Between the drive pulley of a pool robot and the pinion of its scrubbing brush runs an idler gear, wet and ungreased, at 37 rpm. The pulley has 16 teeth at 66 mm centres and the pinion 11 at 58.5 mm, all of module 3, 20°, stub height 0.8 and profile shift +0.25; measured outward from the pulley's inner face, the pulley's teeth span 0 to 29 mm and the pinion's −0.5 to 5.5 mm. The gear turns on a fixed post that tapers from 19.9 mm at 0 to 19.3 mm at 29 mm, between shoulders at −0.3 and 29.5 mm, and passes on up to 0.5 N m at the brush; the yearly need is 60,000.

The centre distances fix 28 teeth. The two mating wheels are shifted by +0.25, so this one takes −0.25 and both distances come out at their standard values.

At the pinion's 16.5 mm pitch radius, 0.5 N m is only 30 N. The wheel can be light, and acetal runs on the wet post without a bush. I make it 28 mm wide over the teeth, with a 2.4 mm web at mid-width, a rim of about 2 mm under the teeth and a 26 mm hub. Ten thin ribs on each side of the web keep the rim round.

The tool parts at the web, and the teeth taper from there to both ends. The bore is drawn from one side only and tapers with the post: 20.3 mm at the inner end, 19.7 mm at the outer, so the play stays near 0.36 mm all along. The hub stands 1.2 mm proud outside, which leaves 0.6 mm of end play between the shoulders.

The part in CadQuery (millimetres):

```python
"""Large wheel. Z runs outward along the post, and the pulley's inner face, the brief's 0, is at z = 162."""

import math
import cadquery as cq

DRAFT_WEB, LEAST_DRAFT = 1.2, 0.6
PLAY = 0.3  # on the diameter of moulded running fits
TRACK_Y = (170.0, 190.0)
MODULE, STUB, SHIFT, BACKLASH = 3.0, 0.8, 0.25, 0.5
IDLER_TEETH = 28
GEAR_Y = 162.0
POST_D, POST_Y = 20.0, 194.0


def polar(r, degrees):
    return r * math.cos(math.radians(degrees)), r * math.sin(math.radians(degrees))


def lean(depth, draft=LEAST_DRAFT):
    return abs(depth) * math.tan(math.radians(draft))


def cone(d, start, end, draft):
    """A round solid on the Z axis that has its diameter at start and narrows by the draft toward end."""
    depth = abs(end - start)
    direction = cq.Vector(0, 0, math.copysign(1, end - start))
    return cq.Workplane(obj=cq.Solid.makeCone(d / 2, d / 2 - lean(depth, draft), depth, cq.Vector(0, 0, start), direction))


def rib(u0, u1, width, start, end):
    """A rib along +X that narrows by the least draft toward end."""
    inset = lean(end - start)
    return (
        cq.Workplane("XY", origin=((u0 + u1) / 2, 0, start))
        .rect(u1 - u0, width)
        .workplane(offset=end - start)
        .rect(u1 - u0 - 2 * inset, width - 2 * inset)
        .loft(ruled=True)
    )


def gear_outline(plane, teeth, shift, inset):
    """Involute stub teeth of 20 degrees, the first one on +X."""
    pitch, angle = MODULE * teeth / 2, math.radians(20)
    base = pitch * math.cos(angle)
    tip = pitch + MODULE * (STUB + shift) - inset
    root = pitch - MODULE * (STUB + 0.25 - shift) - inset
    thick = MODULE * (math.pi / 2 + 2 * shift * math.tan(angle)) - BACKLASH / 2 - 2 * inset

    def flank(r, side, middle):
        roll = math.acos(min(base / r, 1))
        return polar(r, middle + side * math.degrees(thick / (2 * pitch) + math.tan(angle) - angle - math.tan(roll) + roll))

    step, waist = 360 / teeth, (max(root, base) + tip) / 2
    profile = plane.moveTo(*flank(root, -1, 0))
    for k in range(teeth):
        rise, fall = ([flank(r, side, k * step) for r in (root, waist, tip)] for side in (-1, 1))
        profile = (
            profile.threePointArc(rise[1], rise[2])
            .lineTo(*fall[2])
            .threePointArc(fall[1], fall[0])
            .lineTo(*flank(root, -1, (k + 1) * step))
        )
    return profile.close()


def gear(teeth, shift, start, end):
    foot = gear_outline(cq.Workplane("XY", origin=(0, 0, start)), teeth, shift, 0)
    return gear_outline(foot.workplane(offset=end - start), teeth, shift, lean(end - start)).loft(ruled=True)


IDLER_WEB_Y = 176.0

rim = MODULE * IDLER_TEETH - 12
wheel = gear(IDLER_TEETH, -SHIFT, IDLER_WEB_Y, GEAR_Y).union(gear(IDLER_TEETH, -SHIFT, IDLER_WEB_Y, TRACK_Y[1]))
for end, tip in ((GEAR_Y, GEAR_Y), (TRACK_Y[1], TRACK_Y[1] + 1.2)):
    web = IDLER_WEB_Y + math.copysign(1.2, end - IDLER_WEB_Y)
    wheel = wheel.cut(cone(rim, end, web, DRAFT_WEB))
    wheel = wheel.union(cone(POST_D + 6, IDLER_WEB_Y, tip, DRAFT_WEB))
    spoke = rib(POST_D / 2 + 1, rim / 2 + 1, 2, IDLER_WEB_Y, (end * 7 + IDLER_WEB_Y) / 8)
    for k in range(10):
        wheel = wheel.union(spoke.rotate((0, 0, 0), (0, 0, 1), 360 * k / 10))
wheel = wheel.cut(cone(POST_D + PLAY, GEAR_Y, POST_Y, LEAST_DRAFT))

result = wheel
```
